This piece closes the right side of a driverless carrier's base and holds up its load tower: 180 N down and 70 N forward in a stop, with the load to one side. In mm, x runs rearward, y to the right, z up from the ground.

- Side panel: inner face y 248.5. Its outline (x, z) is (−445, 15), (−445, 135), (−426, 175), (−296, 250), (253, 250), (310, 193), (310, 15). M5 screws (−308, 230), (−392, 181), (−430, 114), (−430, 56), (276, 210), (298, 146), (298, 29); M4 (−408/−335, 98).
- Nose and rear covers, 1.5 thick, lie inside that outline; the rear one closes on this piece.
- Floor: top z 16.5, 4.2 holes at x −370/−260/−110/20/235/272, y 236.
- Tower: M5 at x 0/±100/±200, y 201, z 250. The threads at 100 and 200 lie in a bracket below.
- Wheel, 150 diameter, axle x 130, z 75: comes off sideways.
- Boards at x −205 to 10, z 85 to 175, and a lock strike at x 254 to 303, need access.

Indoors; 200 a year.

The frame joins three planes: floor, side panel and tower foot. A single folded sheet does that, so it is 2 mm aluminium 5052, laser cut, folded and powder coated.

The top folds inward into a rim that reaches y 188, which puts the tower's screws well inside it. Two 24 mm feet take the floor rivets, one on each side of the wheel arch. The arch is 168 mm wide and 160 mm high above the ground, so the wheel passes with about 10 mm to spare.

The front edge lies 2.1 mm inside the outline, leaving 0.6 mm under the nose cover for bend scatter and paint. The rear edge lies 1.6 mm inside, so the rear cover seats on it.

A 230 x 170 mm window reaches the boards and one of 56 x 96 mm the strike. The panel screws get clinch nuts, because 2 mm of aluminium is too thin for M5 threads.

CAD program (build123d, mm):

```python
"""Right frame."""

import math
from functools import cache
from typing import NamedTuple
from build123d import *

THIN = 1.5
THICK = 2
BEND_R = 2
CORNER_R = 2
RIVET_HOLE = 4.2
CLINCH_HOLE = {3: 4.2, 4: 5.4, 5: 6.4}
NOSE_X, TAIL_X, HALF_WIDTH = -445, 310, 250
SKIRT_Z, TOP_Z = 15, 250
KNEE_Z, BROW_Z, KNEE_ANGLE, SLOPE_ANGLE = 135, 175, 25, 30
TAIL_CHAMFER = 57
FRAME_Y = HALF_WIDTH - THIN
NOSE_PLAY = 0.6
FLOOR_Z = SKIRT_Z + THIN
RIM_FRONT_X, RIM_INNER_Y = -296, 188
PANEL_SCREWS = [(-308, 230), (-392, 181), (-430, 114), (-430, 56), (276, 210), (298, 146), (298, 29)]
CHEEK_SCREWS = [(-408, 98), (-335, 98)]
FLANGE = 24
FRAME_RIVETS = [(x, 236) for x in (-370, -260, -110, 20, 235, 272)]
AXLE_X = 130
FOOT_SCREWS = [(x, 201) for x in (-200, -100, 0, 100, 200)]


def tan(degrees):
    return math.tan(math.radians(degrees))


def cos(degrees):
    return math.cos(math.radians(degrees))


def sin(degrees):
    return math.sin(math.radians(degrees))


BROW_X = NOSE_X + (BROW_Z - KNEE_Z) * tan(KNEE_ANGLE)
X, Y, Z = Vector(1, 0, 0), Vector(0, 1, 0), Vector(0, 0, 1)


def slope_x(z):
    """The nose's slope at that height."""
    return BROW_X + (z - BROW_Z) / tan(SLOPE_ANGLE)


def base_outline(inset=0.0):
    """The base seen from the side, as (x, z); nose and tail may be set in."""
    brow = (BROW_X + inset * (cos(KNEE_ANGLE) + sin(KNEE_ANGLE) * tan((90 - SLOPE_ANGLE - KNEE_ANGLE) / -2)),
            BROW_Z - inset * (sin(KNEE_ANGLE) + cos(KNEE_ANGLE) * tan((90 - SLOPE_ANGLE - KNEE_ANGLE) / 2)))
    return [(NOSE_X + inset, SKIRT_Z), (TAIL_X - inset, SKIRT_Z), (TAIL_X - inset, TOP_Z - TAIL_CHAMFER - inset * tan(22.5)),
            (TAIL_X - TAIL_CHAMFER - inset / cos(45), TOP_Z), (slope_x(TOP_Z) + inset / sin(SLOPE_ANGLE), TOP_Z), brow, (NOSE_X + inset, KNEE_Z - inset * tan(KNEE_ANGLE / 2))]


class Leg(NamedTuple):
    """A flat part of a sheet: its face, and the setback and width of the bend that it grows from."""
    plane: Plane
    back: float = 0
    width: float = 0


def face_at(origin, x_dir, normal):
    return Leg(Plane(origin, x_dir, normal))


def local(leg, point):
    """A point of the vehicle (a Vector) or of the face (a pair), in the face's coordinates."""
    p = leg.plane.to_local_coords(point) if isinstance(point, Vector) else Vector(*point)
    return Vector(p.X, p.Y)


def polygon(points):
    face = Face(Wire.make_polygon(points))
    return face if face.normal_at().Z > 0 else -face


def beyond(point, outward, far=2000):
    along = Z.cross(outward) * far
    return polygon([point - along, point + along, point + along + outward * far, point - along + outward * far])


def wall(leg, outline, t, *folds, corner=CORNER_R, radius=BEND_R):
    """Extrudes a leg, and revolves a bend at each fold (from, to, angle; positive away from the face). Returns the legs that grow from the bends."""
    face = polygon([local(leg, p) for p in outline])
    middle, roots, legs, bends = face.center(), [(Vector(0, leg.back), -Y)] if leg.back else [], [], []
    for start, stop, angle in folds:
        a, b = local(leg, start), local(leg, stop)
        if (b - a).cross(Z).dot(a - middle) < 0:
            a, b = b, a
        along = (b - a).normalized()
        outward = along.cross(Z)
        back = (radius + t * (angle > 0)) * tan(abs(angle) / 2)
        p, q = a - outward * back, b - outward * back
        roots.append((p, outward))
        centre = p + Z * (-radius - t if angle > 0 else radius)
        bends.append((Face(Wire.make_polygon([p, q, q - Z * t, p - Z * t])), Axis(centre, along * math.copysign(1, angle)), abs(angle)))
        turned = Plane((a + b) / 2, -along, Z.rotate(Axis((0, 0, 0), along), angle))
        legs.append(Leg(Plane(leg.plane.location * turned.location), back, (b - a).length))
    for root in roots:
        face = face.cut(beyond(*root)).face()
    free = [v for v in face.vertices() if all(abs((Vector(v) - p).dot(way)) > 0.01 for p, way in roots)]
    if corner and free:
        face = face.fillet_2d(corner, free)
    extrude(leg.plane * face, amount=t, dir=-leg.plane.z_dir)
    for section, axis, angle in bends:
        revolve(leg.plane * section, axis.located(leg.plane.location), angle)
    return legs


def lip(leg, length, t, *folds, **how):
    """A plain flange, as wide as its bend."""
    half = leg.width / 2
    return wall(leg, [(-half, 0), (half, 0), (half, length), (-half, length)], t, *folds, **how)


def pierce(leg, spots, shape, t):
    """Cuts a round hole of that diameter, or that sketch, through a leg at each spot."""
    face = Face(Wire.make_circle(shape / 2)) if isinstance(shape, (int, float)) else shape
    extrude([leg.plane * Pos(local(leg, s)) * f for s in spots for f in face.faces()], amount=t, dir=-leg.plane.z_dir, mode=Mode.SUBTRACT)


def window(leg, corners, r, t):
    """Cuts a window with rounded corners through a leg."""
    face = polygon([local(leg, p) for p in corners])
    pierce(leg, [(0, 0)], face.fillet_2d(r, face.vertices()), t)


def rectangle(place, across, up):
    """The corners of a rectangle; place turns two coordinates into a point."""
    return [place(across[0], up[0]), place(across[1], up[0]), place(across[1], up[1]), place(across[0], up[1])]


def at_y(y):
    return lambda x, z: Vector(x, y, z)


def at_z(z):
    return lambda x, y: Vector(x, y, z)


def each(place, pairs):
    return [place(*p) for p in pairs]


@cache
def make_right_frame():
    with BuildPart() as frame:
        web, spot = face_at((0, FRAME_Y, 0), X, Y), at_y(FRAME_Y)
        clear, seated = base_outline(THIN + NOSE_PLAY), base_outline(THIN + 0.1)  # the rear cover closes on the frame's edge
        nose, tail, upper = clear[0], seated[1], seated[2:4] + clear[4:]
        arch = [(AXLE_X - 84, FLOOR_Z), (AXLE_X - 84, 115), (AXLE_X - 38, 160), (AXLE_X + 38, 160), (AXLE_X + 84, 115), (AXLE_X + 84, FLOOR_Z)]
        rim, *feet = wall(web, each(spot, [(nose[0], FLOOR_Z), *arch, (tail[0], FLOOR_Z), *upper]), THICK, (spot(RIM_FRONT_X, TOP_Z), spot(TAIL_X - TAIL_CHAMFER - 2, TOP_Z), 90),
                          (spot(-390, FLOOR_Z), spot(AXLE_X - 90, FLOOR_Z), 90), (spot(AXLE_X + 90, FLOOR_Z), spot(285, FLOOR_Z), 90), corner=4)
        lip(rim, FRAME_Y - RIM_INNER_Y, THICK, corner=1)
        for foot in feet:
            lip(foot, FLANGE, THICK)
        pierce(feet[0], each(at_z(FLOOR_Z), FRAME_RIVETS), RIVET_HOLE, THICK)
        pierce(rim, each(at_z(TOP_Z), FOOT_SCREWS), CLINCH_HOLE[5], THICK)
        pierce(web, each(spot, PANEL_SCREWS), CLINCH_HOLE[5], THICK)
        pierce(web, each(spot, CHEEK_SCREWS), CLINCH_HOLE[4], THICK)
        window(web, rectangle(spot, (-210, 20), (50, 220)), 15, THICK)  # reach to the boards
        window(web, rectangle(spot, (230, 286), (30, 126)), 4, THICK)  # reach to the lock's strike
        window(web, each(spot, [(-320, 50), (-245, 50), (-245, 205), (-305, 205), (-400, 150), (-400, 113), (-320, 113)]), 12, THICK)
    return frame.part


result = make_right_frame()
```
